A small underwater vehicle carries a sonar on its starboard side and would list. A weight under the port wing levels it.

- Weight in sea water: 185 g, within 15 g.
- Seat: a flat-floored recess, 25 x 85 mm, open downward.
- Fixing: two M4 threaded inserts, 6 mm long, in the recess floor, 60 mm apart on its long centre line.
- Screws go in from below, and their heads must not stand out.
- Stays in sea water for days, and is knocked on decks.
- Ten a year.

The recess fixes the plan, so density decides the height. Stainless 316 stands sea water and needs only 16 mm; the block is 24 x 84 x 16, with 0.5 mm free all round.

Left solid, it would weigh about 218 g in water, which is too much. Six grooves across it, 4 wide and 8 deep, bring it to 27.1 cm³: 27.1 x (8.0 - 1.025) = 189 g. They are plain straight cuts on the mill.

The two M4 screws fall in the outer grooves. Each has an 8 mm counterbore down to the same level, so the head sits on 8 mm of steel and lies 4 mm below the face. An M4x14 then fills the 6 mm insert. Powder coat covers the block.

CAD program (build123d, mm):

```python
"""Trim weight. The ribbed steel block under the port wing. z points down from its seat."""

from build123d import *

UP = (0, 0, 1)
SIDES = (1, -1)
ON_BASE, ON_TOP = (Align.CENTER, Align.CENTER, Align.MIN), (Align.CENTER, Align.CENTER, Align.MAX)
CLEARANCE = {2.5: 2.9, 3: 3.4, 4: 4.5, 5: 5.5, 6: 6.6}
WEIGHT_SIZE = (24, 84, 16)
WEIGHT_SCREWS = 60
WEIGHT_RIBS, WEIGHT_GROOVE, WEIGHT_SEAT = 7, (4, 8), 8


def frame(at, way=UP, across=None):
    """A place whose z points along way, and whose x along across."""
    return Location(Plane(origin=tuple(at), x_dir=across, z_dir=way))


def bore(places, d, deep, above=0.0):
    """Plain holes, deep below each place and above over it."""
    with Locations(*[Location(p) * Pos(0, 0, above) for p in places]):
        Cylinder(d / 2, deep + above, align=ON_TOP, mode=Mode.SUBTRACT)


def flat_places(points, z=0.0, way=UP):
    return [frame((x, y, z), way) for x, y in points]


def weight_grooves():
    pitch = WEIGHT_SIZE[1] / WEIGHT_RIBS
    return [pitch * (k + 1) - WEIGHT_SIZE[1] / 2 for k in range(WEIGHT_RIBS - 1)]


screws = [(0, k * WEIGHT_SCREWS / 2) for k in SIDES]
with BuildPart() as weight:
    Box(*WEIGHT_SIZE, align=ON_BASE)
    with Locations(*[(0, y, WEIGHT_SIZE[2]) for y in weight_grooves()]):
        Box(WEIGHT_SIZE[0], *WEIGHT_GROOVE, align=ON_TOP, mode=Mode.SUBTRACT)
    bore(flat_places(screws, WEIGHT_SEAT), CLEARANCE[4], WEIGHT_SEAT)
    bore(flat_places(screws, WEIGHT_SEAT), 8, 0, WEIGHT_SIZE[2])

result = weight.part
```
